The neck opening of a zipped stretch shirt needs a finish on its right front edge, so that it doesn't roll or fray against the neck. Take x from the body's middle and z from the hip's base.

The shirt's edge runs through x 5, z 504; 25, 512; 44, 519; 58, 528; and 68, 542, then up to the top of the shoulder, where the back's finish begins. The front zip fills the first 5 mm from the middle. A stiff harness panel starts at x 116 near the shoulder, and the finish must stay clear of it. The shirt is 1 mm thick and follows the body closely. The only load is dressing and wear; it must bend with the neck. One per jacket, 20 a year.

A free knit edge curls, so I lay a band of cloth on the shirt along the opening and sew it down. It is cut flat to its pattern and takes its curve when it is made up on the body's form.

The part is drawn as it is worn, without the cloth that is turned in. Cut to this size, it would leave its own raw edge and the shirt's at the neck, and both could fray. So I have its flat pattern cut 10 mm larger all round, and I ask the shirt's designer for 10 mm more along the opening. The band is sewn to the shirt's inner side along the opening, the allowances are snipped along the curve, and the band is turned over to the outside, which shuts both raw edges in. Its lower edge is then folded under and sewn down. Before the band is turned, the allowances of the upper and lower edges are trimmed to 6 mm, so that they don't overlap under it, and down to 3 mm toward the zip, where the band is only 7 mm wide.

The upper edge follows the shirt's edge exactly. The lower edge is my choice: it starts 7 mm below at the zip and widens toward the shoulder, where it reaches x 85 against the shirt's 68. That keeps the front light and gives 17 mm where the shirt is pulled on. It still leaves about 30 mm to the harness panel.

The cloth is only 0.5 mm thick, half of the shirt's, so the edge stays soft, though it is 3 mm thick where both cloths are turned in. The front end is folded under in a straight line at 5 mm from the middle and meets the zip.

The part in build123d (millimetres):

```python
"""Collar right."""

import math
from functools import cache
from build123d import *

RIGHT, LEFT = -1, 1  # the wearer's sides, as signs of x
TORSO = [  # z, half width, front, back, fullness in front, fullness behind
    (-12, 167, -124, 113, 2.5, 2.5),
    (50, 163, -118, 108, 2.5, 2.5),
    (100, 153, -114, 100, 2.5, 2.6),
    (150, 144, -113, 93, 2.5, 2.7),
    (205, 142, -113, 91, 2.6, 2.9),
    (260, 145, -114, 92, 2.7, 2.9),
    (286, 151, -128, 95, 3.0, 2.8),
    (316, 158, -141, 98, 3.2, 2.7),
    (350, 165, -140, 101, 3.0, 2.6),
    (385, 178, -127, 102, 2.7, 2.6),
    (420, 195, -108, 100, 2.5, 2.5),
    (455, 199, -89, 94, 2.4, 2.4),
    (485, 189, -72, 83, 2.3, 2.3),
    (503, 172, -63, 74, 2.2, 2.2),
    (518, 147, -57, 66, 2.0, 2.0),
    (529, 113, -54, 61, 2.0, 2.0),
    (537, 80, -52, 58, 2.0, 2.0),
    (547, 61, -50, 55, 2.1, 2.1),
    (570, 53, -46, 50, 2.2, 2.2),
    (598, 45, -40, 43, 2.2, 2.2),
    (618, 33, -31, 34, 2.1, 2.1),
    (634, 20, -22, 25, 2.0, 2.0),
]
AROUND = 48  # points round a section
KNIT, WOVEN, WEBBING = (0.3, 1.3), (1.3, 1.8), (1.8, 2.8)
HEM = (1.3, 1.8)
CHEST_PATCH = (1.6, 3.1)
NECK_TAPE = (0.1, 1.1)
ARMHOLE_X = 183
HARNESS_X = 174
HEM_Z = 56
ZIP_HALF = 5
OVER_TOP = 560
NECKLINE = [(85, 538), (79, 527), (62, 511), (33, 500), (ZIP_HALF, 497)]  # x, z
COLLAR_EDGE = [(68, 542), (58, 528), (44, 519), (25, 512), (ZIP_HALF, 504)]
NAPE, NAPE_EDGE = 526, 540
HARNESS_FRONT = [(118, OVER_TOP, 0), (116, 525, 0), (106, 458, 14), (71, 455, 8), (70, 410, 10), (128, 406, 25), (158, 374, 35), (150, 322, 60),
                 (128, 284, 40), (72, 268, 15), (56, 256, 10), (54, 189, 12), (HARNESS_X, 180, 0), (HARNESS_X, OVER_TOP, 0)]  # x, z, corner radius
HARNESS_BACK = [(118, OVER_TOP, 0), (116, 525, 0), (100, 470, 40), (122, 390, 80), (104, 290, 40), (70, 268, 12), (68, 189, 12),
                (HARNESS_X, 180, 0), (HARNESS_X, OVER_TOP, 0)]
CROSS_HALF, CROSS_Z, CROSS_RISE, CROSS_W = 132, 392, 88, 44
PATCH_W, PATCH_H, PATCH_Z = 56, 72, 314
NECK_TAPE_W, NECK_TAPE_Z = 26, (528, 603)


@cache
def even(rows, count):
    """Rows at even steps, on curves that pass through the given ones and never overshoot them."""
    steps = [math.hypot(b[0] - a[0], b[1] - a[1]) for a, b in zip(rows, rows[1:])]
    rates = [[(v - u) / h for u, v in zip(a, b)] for a, b, h in zip(rows, rows[1:], steps)]
    slopes = [rates[0], *([2 * p * q / (p + q) if p * q > 0 else 0 for p, q in zip(a, b)] for a, b in zip(rates, rates[1:])), rates[-1]]
    out = []
    for i in range(count):
        s, k = i * sum(steps) / (count - 1), 0
        while k < len(steps) - 1 and s > steps[k]:
            s, k = s - steps[k], k + 1
        t, h = s / steps[k], steps[k]
        out.append([(1 + 2 * t) * (1 - t) ** 2 * a + t * (1 - t) ** 2 * h * p + t * t * (3 - 2 * t) * b + t * t * (t - 1) * h * q
                    for a, b, p, q in zip(rows[k], rows[k + 1], slopes[k], slopes[k + 1])])
    return out


def turns(count=AROUND):
    return [math.radians(70 + 360 * k / count) for k in range(count)]


def oval(z, x0, x1, y0, y1, front=2, back=2, count=AROUND):
    """Points round a level section; a fullness of 2 is an ellipse."""
    points = []
    for t in turns(count):
        c, s = math.cos(t), math.sin(t)
        n = (front + back) / 2 + (back - front) / 2 * s
        r = (abs(c) ** n + abs(s) ** n) ** (-1 / n)
        points.append(Vector((x0 + x1 + (x1 - x0) * r * c) / 2, (y0 + y1 + (y1 - y0) * r * s) / 2, z))
    return points


def torso_ring(row, grow=0, count=AROUND):
    z, half, front, back, *fullness = row
    return oval(z, -half - grow, half + grow, front - grow, back + grow, *fullness, count)


def grown(rings, height):
    """The rings moved outward, square to their surface; the first and the last stay flat."""
    out = []
    for i, ring in enumerate(rings):
        flat = (ring[AROUND // 3] - ring[0]).cross(ring[2 * AROUND // 3] - ring[0])
        along = [rings[i + 1][k] - rings[i - 1][k] if 0 < i < len(rings) - 1 else flat for k in range(AROUND)]
        out.append([p + (ring[(k + 1) % AROUND] - ring[k - 1]).cross(along[k]).normalized() * height for k, p in enumerate(ring)])
    return out


def closed(ring):
    return Wire([Edge.make_spline(ring, periodic=True, parameters=list(range(len(ring) + 1)))])


def lofted(rings, height):
    return Solid.make_loft([closed(ring) for ring in grown(rings, height)])


@cache
def torso(height):
    """The torso's form, that far above the mannequin's surface."""
    return lofted([torso_ring(row) for row in even(tuple(TORSO), 48)], height)


def cloth(form, layer, shape):
    """Cloth that lies on a form, between the layer's two heights and inside a shape."""
    with BuildPart() as part:
        add(form(layer[1]))
        add(shape, mode=Mode.INTERSECT)
        add(form(layer[0]), mode=Mode.SUBTRACT)
    return part.part


def pattern(corners, side=LEFT):
    """A panel as seen from the front: corners of x, z and a radius."""
    with BuildSketch() as outline:
        Polygon(*[(side * x, z) for x, z, _ in corners][::side], align=None)
        for x, z, radius in corners:
            if radius:
                fillet(outline.vertices().sort_by_distance((side * x, z, 0))[0], radius)
    return outline.sketch


def through(outline, face, start=0):
    """An outline seen from the front, drawn out through the front (-1) or the back (1) of the torso from y = start."""
    return Solid.extrude((Plane.XZ.offset(-start) * outline).face(), (0, face * 200 - start, 0))


def shirt_front_pattern(side):
    at = lambda points: [(side * x, z) for x, z in points]
    with BuildSketch() as outline:
        with BuildLine():
            Spline(*at(COLLAR_EDGE))
            Polyline(*at([COLLAR_EDGE[-1], (ZIP_HALF, HEM_Z), (ARMHOLE_X, HEM_Z), (ARMHOLE_X, OVER_TOP), (COLLAR_EDGE[0][0], OVER_TOP), COLLAR_EDGE[0]]))
        make_face()
    return outline.sketch


def shirt_back_pattern():
    half = [(ARMHOLE_X, HEM_Z, 0), (ARMHOLE_X, OVER_TOP, 0), (COLLAR_EDGE[0][0], OVER_TOP, 0), (COLLAR_EDGE[0][0], NAPE_EDGE, 0)]
    return pattern(half + [(-x, z, r) for x, z, r in half[::-1]])


def collar_front_pattern(side):
    at = lambda points: [(side * x, z) for x, z in points]
    with BuildSketch() as outline:
        with BuildLine():
            Spline(*at(NECKLINE))
            Spline(*at(COLLAR_EDGE))
            Line(*at([NECKLINE[-1], COLLAR_EDGE[-1]]))
            Polyline(*at([NECKLINE[0], (NECKLINE[0][0], OVER_TOP), (COLLAR_EDGE[0][0], OVER_TOP), COLLAR_EDGE[0]]))
        make_face()
    return outline.sketch


def collar_back_pattern():
    (x, z), (inner, top) = NECKLINE[0], COLLAR_EDGE[0]
    with BuildSketch() as outline:
        with BuildLine():
            ThreePointArc((-x, z - 4), (0, NAPE), (x, z - 4))
            Polyline((x, z - 4), (x, OVER_TOP), (inner, OVER_TOP), (inner, NAPE_EDGE), (-inner, NAPE_EDGE), (-inner, OVER_TOP), (-x, OVER_TOP), (-x, z - 4))
        make_face()
    return outline.sketch


def cross_pattern():
    half = CROSS_W / 2
    quarter = [(0, half, 20), (CROSS_HALF, CROSS_RISE + half, 6), (CROSS_HALF, CROSS_RISE - half, 6), (half * CROSS_HALF / CROSS_RISE, 0, 12)]
    right = quarter + [(x, -z, r) for x, z, r in quarter[-2::-1]]
    return pattern([(x, CROSS_Z + z, r) for x, z, r in right + [(-x, z, r) for x, z, r in right[-2:0:-1]]][::-1])


def patch_pattern(width, z0, z1):
    return pattern([(-width / 2, z0, 2), (width / 2, z0, 2), (width / 2, z1, 2), (-width / 2, z1, 2)])


PANELS = {  # each panel's outline, its layer, and the face of the torso that it lies on
    "shirt_front_right": (lambda: shirt_front_pattern(RIGHT), KNIT, -1),
    "shirt_front_left": (lambda: shirt_front_pattern(LEFT), KNIT, -1),
    "shirt_back": (shirt_back_pattern, KNIT, 1),
    "collar_right": (lambda: collar_front_pattern(RIGHT), HEM, -1),
    "collar_left": (lambda: collar_front_pattern(LEFT), HEM, -1),
    "collar_back": (collar_back_pattern, HEM, 1),
    "harness_front_right": (lambda: pattern(HARNESS_FRONT, RIGHT), WOVEN, -1),
    "harness_front_left": (lambda: pattern(HARNESS_FRONT, LEFT), WOVEN, -1),
    "harness_back_right": (lambda: pattern(HARNESS_BACK, RIGHT), WOVEN, 1),
    "harness_back_left": (lambda: pattern(HARNESS_BACK, LEFT), WOVEN, 1),
    "back_cross": (cross_pattern, WEBBING, 1),
    "chest_patch": (lambda: patch_pattern(PATCH_W, PATCH_Z - PATCH_H / 2, PATCH_Z + PATCH_H / 2), CHEST_PATCH, -1),
    "neck_tape": (lambda: patch_pattern(NECK_TAPE_W, *NECK_TAPE_Z), NECK_TAPE, -1),
}


@cache
def panel(name):
    outline, layer, face = PANELS[name]
    return cloth(torso, layer, through(outline(), face))


# Drawn as it is worn; the flat pattern is cut 10 larger all round, for the cloth that is turned in
result = panel('collar_right')
```
